- This piece hangs one rear-axle bearing block under the frame of a small toy car and keeps the axle's knob wheel in mesh.
- Datum in plan: the rear axle line and the car's centreline. The block's two pins come up from below at (0, 16) and (16, 16) mm, given as forward, outward. Frame pins come down at (16, 8) and (8, 16).
- All pins: 4.7 mm shank, 5.9 mm collar 0.7 mm high, 5.3 mm snap lip 7.25 mm from the joint plane. The joint planes are 8 mm apart.
- Room: 8.2 mm between block and frame, but 8.1 mm at the block's two pins, where round pads 7.4 mm across stand 0.1 mm proud. Two knob wheels turn beside the piece; they reach 11.85 mm out from the centreline and 11.45 mm forward of the axle. The tyre's inner face is at 20.2 mm. A motor ends 20.2 mm ahead of the axle.
- Load: about 10 N fore and aft at the axle, 8 mm below the piece's mid-plane, when the drive stalls; 15 N upwards at the axle when a hand leans on the car.
- Needed: 100,000 a year, for left and right sides.

Four pins in an L decide the outline: three holes along the car and one turned inboard. The two frame pins are 11.3 mm apart, so the beam can't swing about either. The two block pins keep the block square.

Width is the tight size. Between the knob wheels and the tyre there is 8.35 mm. A 7.4 mm beam leaves 0.45 mm inside and 0.5 mm outside. It is 7.8 mm thick, which leaves 0.2 mm under the frame and 0.1 mm over the block's pads.

The leaning hand's 15 N, 8 mm behind a frame pin, gives 120 N·mm and 7 MPa, so ABS is enough. Both faces are alike, with 4.9 mm holes and 6.2 × 0.8 mm counterbores; turned over, one piece serves both sides and needs one mould.

It is injection moulded, parted at mid height and fed on the back of the long leg. Pockets between the holes leave a 2 mm web, which keeps the walls even.

The model, in CadQuery:

```python
"""Bent beam. Holds both pins of a rear bearing block, and is itself pinned to the frame at two points.

The origin is the corner hole at mid height, 16 mm ahead of the axle and 16 mm out from the centreline; x runs to the rear and y inboard.
"""

import math
import cadquery as cq

PITCH = 8
GAP = 0.1  # each piece ends this far inside its modules
BEAM_W, BEAM_T = 7.4, 7.8
HOLE_D, SINK_D, SINK_DEPTH = 4.9, 6.2, 0.8
LEAD_IN = 0.3  # chamfer at the mouth of each pin hole
EDGE_R = 0.25
DRAFT = 0.6  # on the moulded walls
SLOPE = math.tan(math.radians(DRAFT))
POCKET_W, POCKET_R, POCKET_DEPTH = 5, 3.7, 2.9


def pin_hole(thickness=BEAM_T):
    land, top = thickness / 2 - SINK_DEPTH, thickness / 2 + GAP
    half = [
        (SINK_D / 2 + SLOPE, top),
        (SINK_D / 2 - SLOPE, land),
        (HOLE_D / 2 + LEAD_IN, land),
        (HOLE_D / 2 + land * SLOPE / 2, land - LEAD_IN),
    ]
    waist = (HOLE_D / 2 - land * SLOPE / 2, 0)
    points = [(0, top), *half, waist, *[(r, -z) for r, z in half[::-1]], (0, -top)]
    return cq.Workplane("XZ").polyline(points).close().revolve(360, (0, 0, 0), (0, 1, 0))


def web_pockets():
    """The waisted pockets between two holes of a beam."""
    depth = POCKET_DEPTH + GAP
    top = cq.Workplane("XY", origin=(0, 0, PITCH / 2))
    hubs = top.pushPoints([(-PITCH / 2, 0), (PITCH / 2, 0)]).circle(POCKET_R).extrude(-depth, taper=-DRAFT)
    return (
        top.rect(PITCH / 2 - 1.5, POCKET_W)
        .extrude(-depth, taper=DRAFT)
        .cut(hubs)
        .mirror("XY", union=True)
    )


L_BEAM_HOLES = [(0, PITCH), (0, 0), (PITCH, 0), (2 * PITCH, 0)]
CORNER_R = 0.3

r = BEAM_W / 2
diagonal = r * math.sqrt(0.5)
beam = (
    cq.Workplane("XY")
    .moveTo(0, -r)
    .lineTo(2 * PITCH, -r)
    .threePointArc((2 * PITCH + r, 0), (2 * PITCH, r))
    .lineTo(r + CORNER_R, r)
    .tangentArcPoint((r, r + CORNER_R), relative=False)
    .lineTo(r, PITCH)
    .threePointArc((0, PITCH + r), (-r, PITCH))
    .lineTo(-r, 0)
    .threePointArc((-diagonal, -diagonal), (0, -r))
    .close()
    .extrude(BEAM_T / 2, taper=DRAFT)
    .faces(">Z")
    .edges()
    .fillet(EDGE_R)
    .mirror("XY", union=True)
)

hole = pin_hole()
for x, y in L_BEAM_HOLES:
    beam = beam.cut(hole.translate((x, y, 0)))

pockets = web_pockets()
for x in (PITCH / 2, 3 * PITCH / 2):
    beam = beam.cut(pockets.translate((x, 0, 0)))
beam = beam.cut(pockets.rotate((0, 0, 0), (0, 0, 1), 90).translate((0, PITCH / 2, 0)))

result = beam
```
